An iron beam comes down on a pack of loose boards and clamps it while the ends are cut. Design the soft layer under the beam. Board heights in a pack differ by up to 0.2 mm, and every board must be held without marks.

Seen from above, the beam's flat underside is 488 x 70 mm. From its right end a notch 111 mm long and 54 mm wide is cut out of the rear, which leaves a tongue 16 mm wide along the front. Steel pushers move past the tongue and up to the notch with 3 to 4 mm of clearance, so nothing may stick out there. At the bottom of its stroke the beam stops 5 mm above the iron table, which the layer must not touch.

The force is 2.36 kN, and 3.14 kN at the highest air pressure. Oiled air cylinders stand right above. Two packs a minute; 150 machines a year.

Rubber lets the beam reach the lower boards as well as the highest one. I choose NBR because oil from the cylinders can run down onto it, and as a firm closed-cell sponge that takes about 0.1 MPa to squeeze by 25%, because solid rubber is too stiff. The sheet is cut on a knife plotter, since 150 a year don't pay for a cutting die, and glued to the beam. A laser won't do, because NBR sponge is mostly blended with PVC, which gives off hydrogen chloride when it burns.

It is 4 mm thick, which leaves 1 mm above the table at the end of the stroke. A board standing 0.2 mm proud squeezes it by only 5% before its neighbours are touched too. That takes about 0.02 MPa, and 2.36 kN gives 0.09 MPa over the whole sole. Solid NBR of 60 Shore A would need at least 0.22 MPa; with half the boards proud, they would get only 0.18 MPa and the others would stay loose.

The outline follows the beam's, notch included, but lies 2 mm inside it all round. The pushers therefore can't catch its edge and peel it off. That makes the main part 373 x 66 mm and the tongue 12 mm wide. All corners have a 3 mm radius.

The area is about 25,900 mm², so even 3.14 kN presses on a full pack with only 0.12 MPa, gentle for wood.

CAD program (CadQuery, mm):

```python
"""Pressure sole."""

import cadquery as cq

PUSHER_SPARE = 25  # how far the rear pusher's face can go left of PUSHER_X, toward the notch
PRESS_X = (-244, 244)
PRESS_D = 70
PRESS_SOLE = 4
PRESS_TONGUE = 16
PUSHER_X = 162


def span(size, middle=0):
    return middle - size / 2, middle + size / 2


def pressure_outline(inset):
    """The beam from above, notched for the rear pusher's stroke."""
    (left, right), (front, back) = (PRESS_X[0] + inset, PRESS_X[1] - inset), span(PRESS_D - 2 * inset)
    notch, tongue = PUSHER_X - PUSHER_SPARE - 4 - inset, PRESS_TONGUE - PRESS_D / 2 - inset
    return [(left, front), (right, front), (right, tongue), (notch, tongue), (notch, back), (left, back)]


sole = (
    cq.Workplane("XY")
    .polyline(pressure_outline(2))
    .close()
    .extrude(PRESS_SOLE)
    .edges("|Z")
    .fillet(3)
)

result = sole
```
